A servo motor sticks out of the end of a round aluminium barrel on a welding robot, and it needs a cover. The barrel's end face is 171 mm across with a 150 mm opening. It has four M4 threads on a 161 mm circle, at 45° to the motor's sides.

The motor is 80 mm square and central, and ends 44 mm beyond the face. Its two leads leave at the side and need room out to a radius of about 58 mm near the face. Expect sparks, dust and an occasional bump, so it mustn't keep burning. Fitters take it off to change the motor. It should match the arm's white paint. We build 1,000 robots a year.

At 1,000 a year a simple two-part mould is worth having, since it gives the dome, the flange and the white colour in one shot. The material is flame-retardant polycarbonate, which takes bumps and stops burning once the spark is gone.

The dome is a cone, 150 mm across at the foot and 126 at the top, 56 mm high, with a 12 mm rounded edge. The taper lets it leave the mould easily and still clears the leads at its wide end. The top and the flange are 3 mm thick, and the sloping wall grows from 2.9 mm at the foot to 3.5 mm under the rounded edge, which is close enough for the part to cool evenly. Inside it is 53 mm high, 9 mm more than the motor needs.

The flange matches the barrel at 171 mm. Its four 4.5 mm holes lie far enough out for a 7 mm screw head to clear the dome by 2.6 mm.

The outside corner between dome and flange has a 1.5 mm radius, because polycarbonate can crack from a sharp corner when it is bumped. The radius takes 1.2 mm of the 2.6 mm beside the screw heads, which still clear it by 1.4 mm.

CAD program (CadQuery, mm):

```python
"""Motor cap."""

import cadquery as cq

CLEARANCE = {3: 3.4, 4: 4.5, 5: 5.5, 6: 6.6, 8: 9, 10: 11, 12: 13.5, 16: 18}

BARREL_R = 87
CAP_TOP, CAP_R, CAP_WALL = 56, (75, 63), 3
CAP_ROOT_R = 1.5  # between dome and flange: a sharp corner could crack when the cap is bumped


def dome(wall):
    """The motor cap's dome, or the room in it."""
    return (
        cq.Workplane("XZ")
        .polyline([(0, 0), (CAP_R[0] - wall, 0), (CAP_R[1] - wall, CAP_TOP - wall), (0, CAP_TOP - wall)])
        .close()
        .revolve(360, (0, 0), (0, 1))
        .faces(">Z")
        .edges()
        .fillet(12 - wall)
    )


cap = dome(0).union(cq.Workplane("XY").circle(BARREL_R - 1.5).extrude(CAP_WALL))
cap = (
    cap.edges("%CIRCLE")
    .filter(lambda e: abs(e.Center().z - CAP_WALL) < 0.01 and e.radius() < CAP_R[0])
    .fillet(CAP_ROOT_R)
)
cap = cap.cut(dome(CAP_WALL))
cap = cap.faces("<Z").workplane(origin=(0, 0, 0)).polarArray(161 / 2, 45, 360, 4).hole(CLEARANCE[4])

result = cap
```
